A gripper lifts open card trays by pressing outward on the inside of their end walls. Design the jaw. Datum: middle of its top edge; x along the wall, y up.

- Two Ø12 posts stand on the top edge at x ±12, each with a Ø6 x 2 pilot and an M4 screw that reaches 11.5 mm in.
- Tray: 247 mm wide inside, rim at y -46. Goods start 35 mm below the rim. The wall is stiff only near its corners. A tray may stand up to 10 mm aside when the jaw comes down.
- Rubber pads 2 mm thick are bonded to the face.
- Four pointed pegs, shank Ø3.94 x 7.5, sit at x ±95 and ±106, y -60.

Force on the wall is 141 N in all, and the jaw bears half of an 8 kg tray. Two per gripper: 4,000 a year.

The wall holds best at its corners, so the jaw is a bar with a leg at each end. It is a flat shape, laser cut from 8 mm 6061 plate, then drilled and tapped.

The thickness comes from the neighbours. It takes the pegs' 7.5 mm shanks, and leaves 1 mm on each side of the Ø6 pilot seats in the top edge. The M4 threads below them end 14 mm from the edge.

The bar is 240 mm long and 50 deep, and the legs reach to 72. That is 26 mm below the rim, 9 mm above the goods. Below the bar the ends taper in by 8 mm a side, which leaves 11.5 mm to each side wall at the tip, so the jaw finds a tray that stands aside.

Half the force on each leg bends the bar with 70.5 × 88 = 6,200 N mm. Over 50 x 8 mm that is 12 MPa, with about 0.1 mm of deflection.

The part in CadQuery (millimetres):

```python
"""Gripper jaw. Lying flat: x along the tray's wall, y up."""

import cadquery as cq

PITCH = {2: 0.4, 2.5: 0.45, 3: 0.5, 4: 0.7, 5: 0.8, 6: 1, 8: 1.25, 12: 1.75, 16: 1.5, 18: 0.75}
TAP_DRILL = {2: 1.6, 2.5: 2.05, 3: 2.5, 4: 3.3, 5: 4.2, 6: 5, 8: 6.8, 16: 14.5, 18: 17.25}
RUN_OUT = 2.5  # pitches drilled past a thread
JAW_POSTS = (-12, 12)
JAW_THREAD = 14
PILOT_HOLE = 6
PILOT_DEEP = 2.5
JAW_LENGTH, JAW_HIGH, JAW_BAR, JAW = 240, 72, 50, 8
JAW_TAPER = 8  # below the tray's rim, to lead into a tray that stands aside
JAW_LEG = (76, 94)  # inner edge of a leg, at the bar and at its end
PEG_YS = (95, 106)
PEG_Z = -60
PEG_SHANK = 4


def drilled(d, depth):
    return cq.Workplane("XZ").circle(d / 2).extrude(depth)


def tapped(d, depth):
    return drilled(d, depth).union(drilled(TAP_DRILL[d], depth + RUN_OUT * PITCH[d]))


def pilot_seat():
    """Drilled and reamed, with the drill's point."""
    return (
        cq.Workplane("XY")
        .polyline([(0, -PILOT_DEEP - 0.3 * PILOT_HOLE), (PILOT_HOLE / 2, -PILOT_DEEP), (PILOT_HOLE / 2, 0), (0, 0)])
        .close()
        .revolve(360, (0, 0, 0), (0, 1, 0))
    )


def jaw_outline():
    end = JAW_LENGTH / 2
    half = [(JAW_LEG[0], -JAW_BAR), (JAW_LEG[1], -JAW_HIGH), (end - JAW_TAPER, -JAW_HIGH), (end, -JAW_BAR), (end, 0)]
    return [(-x, y) for x, y in half[::-1]] + half


def peg_places():
    return [(side * x, PEG_Z) for side in (1, -1) for x in PEG_YS]


jaw = (
    cq.Workplane("XY")
    .polyline(jaw_outline())
    .close()
    .extrude(JAW)
    .edges("|Z")
    .filter(lambda e: abs(e.Center().y + JAW_BAR) < 0.01)  # where the legs meet the bar
    .fillet(8)
    .edges("|Z and <Y")
    .fillet(3)
    .edges("|Z and >Y")
    .fillet(4)
)
jaw = jaw.faces(">Z").workplane(origin=(0, 0, 0)).pushPoints(peg_places()).hole(PEG_SHANK)

post_hole = tapped(4, JAW_THREAD).union(pilot_seat())
for x in JAW_POSTS:
    jaw = jaw.cut(post_hole.translate((x, 0, JAW / 2)))

result = jaw
```
